- Ties a folding stool's leg to the collar on its column and stops the leg from spreading. Datum: the rivet at the collar.
- Collar end: a 6 mm rivet between two ears 4.4 mm apart. The collar's body begins 10 mm behind the rivet.
- Leg end: a 6 mm rivet, 206.8 mm away, between two nylon washers 4.2 mm apart.
- Open, it lies level and pulls with up to 815 N.
- Folding swings it down 83°. A stop on the collar then meets the edge that faces the column, 9 mm from the line between the rivets and 2.4 to 8.4 mm along from the datum.
- It shows, and meets sweat and damp.
- 60,000 a year.

This is a tie, so a flat bar is enough. I cut it from 4 mm S355 sheet, which leaves 0.2 mm of play between the washers and 0.4 mm between the ears.

The stop fixes one edge at 9 mm from the rivet line. Putting the other edge at 9 mm too makes the bar 18 mm wide and the same both ways, so it can't be fitted wrongly. The ends are 9 mm radii about the holes, which clears the collar's body behind the rivet by 1 mm. The stop comes closer: its near corner is √(9² + 2.4²) = 9.3 mm from the rivet's centre, so the end turns past it with only 0.3 mm to spare.

At a 6.2 mm hole the pull gives 815 / (11.8 × 4) = 17 MPa, far below what the steel bears. The gaps and the stop set the section here, not strength.

With no bends, a press stamps it complete. Tumbling takes off the burrs before chrome.

CAD program (FreeCAD, mm):

```python
"""Brace."""

from math import cos, radians, sin

import FreeCAD as App
import Part
from FreeCAD import Vector


def polar(length, angle):
    return Vector(length * cos(radians(angle)), length * sin(radians(angle)), 0)


def turned(v, angle):
    return polar(v.x, angle) + polar(v.y, angle + 90)


LEG_SLOPE = 42  # to the floor
STRIP_W, BRACE_T = 18, 4
TOP_END, TOP_BOW = 28, 10  # the leg's two ends turn down, edgewise; the brace is straight
LEG_MIDDLE, LOW_BOW = 240, 9
KNEE_END, FOOT_END = 9, 74  # from the lower bow to the brace's rivet and to the foot's centre
RIVET_HOLE = 6.2
TOP_KINK = polar(TOP_END, TOP_BOW)
LOW_KINK = TOP_KINK + Vector(LEG_MIDDLE, 0, 0)
KNEE = LOW_KINK + polar(KNEE_END, -LOW_BOW)
FOOT = LOW_KINK + polar(FOOT_END, -LOW_BOW)
FOOT_R = 23
UPPER_PIVOT = 31
LOWER_PIVOT = 32
LOWER_Z = 72
UPPER_Z = FOOT_R - turned(FOOT, -LEG_SLOPE).y
KNEE_AT = Vector(UPPER_PIVOT, UPPER_Z, 0) + turned(KNEE, -LEG_SLOPE)
BRACE = KNEE_AT - Vector(LOWER_PIVOT, LOWER_Z, 0)

length = BRACE.Length
r = STRIP_W / 2
z = -BRACE_T / 2

outline = Part.Wire([
    Part.LineSegment(Vector(0, -r, z), Vector(length, -r, z)).toShape(),
    Part.Arc(Vector(length, -r, z), Vector(length + r, 0, z), Vector(length, r, z)).toShape(),
    Part.LineSegment(Vector(length, r, z), Vector(0, r, z)).toShape(),
    Part.Arc(Vector(0, r, z), Vector(-r, 0, z), Vector(0, -r, z)).toShape(),
])
brace = Part.Face(outline).extrude(Vector(0, 0, BRACE_T))
for x in (0, length):
    brace = brace.cut(Part.makeCylinder(RIVET_HOLE / 2, BRACE_T + 2, Vector(x, 0, z - 1)))

result = brace
Part.show(result)
```
